- Job: closes the right side of a small robot's torso and carries the servo that swings the arm.
- Datum: where the shoulder axis leaves the servo's outer face; z up, y rearward.
- Servo: M2 threads in that face at (y ±7, z -20.5) and (0, -27.5). Its 20 mm output disc is fitted from outside. The arm's bracket turns 5.1 mm outboard of the face.
- Front and rear torso walls: inner faces at y ±20.4. Both need M2 threads 8 mm inboard, at z -20 and +1; the rear one also at z -31 and +11.5.
- Top deck: underside at z +22. It needs threads 5 mm inboard: M2 at y ±14.5, M3 at y -9 and +7.
- Worst load: the servo's stall torque, 1.67 N m about the axis.
- Indoor use; 1,000 a year.

Three neighbours meet at right angles, so one sheet with three inward flanges joins them all. I use 1.5 mm 5052-H32 aluminium, laser cut and bent on a brake.

At stall the worst of the three servo screws takes about 94 N, or 94 ÷ (2 × 1.5) = 31 MPa on its hole, far below yield.

The servo seats straight on the wall. An opening 22 mm wide stays at least 11 mm from the axis, so the 20 mm disc goes in from outside with 1 mm to spare all round.

Sheet this thin holds too little thread for screws that pupils undo often. The flanges therefore have holes for clinch nuts, 3.6 mm for M2 and 4.2 mm for M3. They are masked during powder coating so that the nuts grip bare metal. The side flanges have 10.5 mm of flat and leave 4 mm from each nut's centre to the edge.

The top flange's nut holes lie too near its bend to be cut to size in the flat: the M3 holes start 1.4 mm from it and the M2 holes 1.7 mm, where about 4.5 mm (twice the sheet plus the bend radius) keeps a hole round. These four are therefore laser cut as 2 mm pilot holes, and drilled out to 4.2 and 3.6 mm after bending. The drill takes at least 0.8 mm off all round, and with it what the brake has pulled out of shape. The model below shows the finished holes; the laser's file for the flat blank takes the pilots instead.

The model, in FreeCAD:

```python
"""Right side board.

The origin is on the torso's midplane, 75 below the shoulder axis: the brief's datum is at (-56.5, 0, 75), with y and z the same way.
The board is drawn on the +X side and mirrored at the end.
"""

import math

import FreeCAD as App
import Part
from FreeCAD import Vector

T = 1.5  # load-bearing sheet; every inside bend radius is one thickness
C = 1.0  # cover sheet
FIT = 0.15  # the torso walls are spaced for a servo case SERVO_H long between them, with this play at each end
M2_CLEAR = 2.4
CLINCH = {2: (3.6, 0.8, 4.1, 1.6), 3: (4.2, 1.4, 6.3, 1.5)}  # self-clinching nuts: hole, shank long, body across and high
SERVO_H = 40.5
SERVO_FACE = SERVO_H / 2
HORN_PCD = 14
MOUNT_AT = 20.5  # centre of the case's own hole circle
MOUNT_HOLES = [(-HORN_PCD / 2, -MOUNT_AT), (HORN_PCD / 2, -MOUNT_AT), (0, -MOUNT_AT - HORN_PCD / 2)]
CASE_IN = SERVO_FACE + FIT  # half the distance between the torso walls; the side flanges lie against them
SHOULDER_Z = 75
TORSO_X = 58
FRAME_SCREW_X, FRAME_SCREW_Z, BACK_SCREW_Z = 48.5, (55, 76), (44, 86.5)
SIDE_LOW, SIDE_HIGH, SIDE_FLANGE, SIDE_ROOF = 39.5, 91, 10.5, 8.5
SIDE_WINDOW = [(0, 57.5), (11, 66), (11, 86), (-11, 86), (-11, 66)]
CAP_TOP = 98
SENSOR_POST_X = 51.5
SENSOR_POSTS_Y = (-9, 7)
BASE_SCREW_Y = 14.5


def fold(start, along, out, length, radius):
    """A bend and its flange, toward -X, at the wall's edge from start along a vector; out points away from the wall, radius rounds the flange's free corners."""

    def at(x, h):
        return start + Vector(-x, 0, 0) + out * h

    c = math.sqrt(0.5)
    end = 2 * T + length
    section = Part.Wire([
        Part.Arc(at(0, 0), at(2 * T * (1 - c), 2 * T * c), at(2 * T, 2 * T)).toShape(),
        Part.LineSegment(at(2 * T, 2 * T), at(end, 2 * T)).toShape(),
        Part.LineSegment(at(end, 2 * T), at(end, T)).toShape(),
        Part.LineSegment(at(end, T), at(2 * T, T)).toShape(),
        Part.Arc(at(2 * T, T), at(2 * T - T * c, T * c), at(T, 0)).toShape(),
        Part.LineSegment(at(T, 0), at(0, 0)).toShape(),
    ])
    flange = Part.Face(section).extrude(along)
    corners = [e for e in flange.Edges
               if abs(e.CenterOfMass.x - (start.x - end)) < 0.001 and abs(e.Length - T) < 0.001]
    return flange.makeFillet(radius, corners)


ROOF_HOLES = [(y, 2) for y in (-BASE_SCREW_Y, BASE_SCREW_Y)] + [(y, 3) for y in SENSOR_POSTS_Y]

flat, top = CASE_IN - 2 * T, CAP_TOP - C - 2 * T

wall = Part.makeBox(T, 2 * flat, top - SIDE_LOW, Vector(TORSO_X - T, -flat, SIDE_LOW))
flanges = [
    fold(Vector(TORSO_X, s * flat, SIDE_LOW), Vector(0, 0, SIDE_HIGH - SIDE_LOW), Vector(0, s, 0), SIDE_FLANGE, 2)
    for s in (-1, 1)
]
roof = fold(Vector(TORSO_X, -flat, top), Vector(0, 2 * flat, 0), Vector(0, 0, 1), SIDE_ROOF, 1)
board = wall.multiFuse(flanges + [roof]).removeSplitter()

window = Part.makePolygon([Vector(TORSO_X, y, z) for y, z in SIDE_WINDOW + SIDE_WINDOW[:1]])
cuts = [Part.Face(window).extrude(Vector(-T, 0, 0))]
for y, z in MOUNT_HOLES:
    cuts.append(Part.makeCylinder(M2_CLEAR / 2, T, Vector(TORSO_X - T, y, SHOULDER_Z + z), Vector(1, 0, 0)))
for z in FRAME_SCREW_Z:
    cuts.append(Part.makeCylinder(CLINCH[2][0] / 2, 2 * CASE_IN, Vector(FRAME_SCREW_X, -CASE_IN, z), Vector(0, 1, 0)))
for z in BACK_SCREW_Z:
    cuts.append(Part.makeCylinder(CLINCH[2][0] / 2, CASE_IN, Vector(FRAME_SCREW_X, 0, z), Vector(0, 1, 0)))
# finished sizes: the flat blank has 2 mm pilot holes here, drilled out after bending
for y, d in ROOF_HOLES:
    cuts.append(Part.makeCylinder(CLINCH[d][0] / 2, T, Vector(SENSOR_POST_X, y, CAP_TOP - C - T)))
board = board.cut(cuts)

result = board.mirror(Vector(0, 0, 0), Vector(1, 0, 0))
Part.show(result)
```
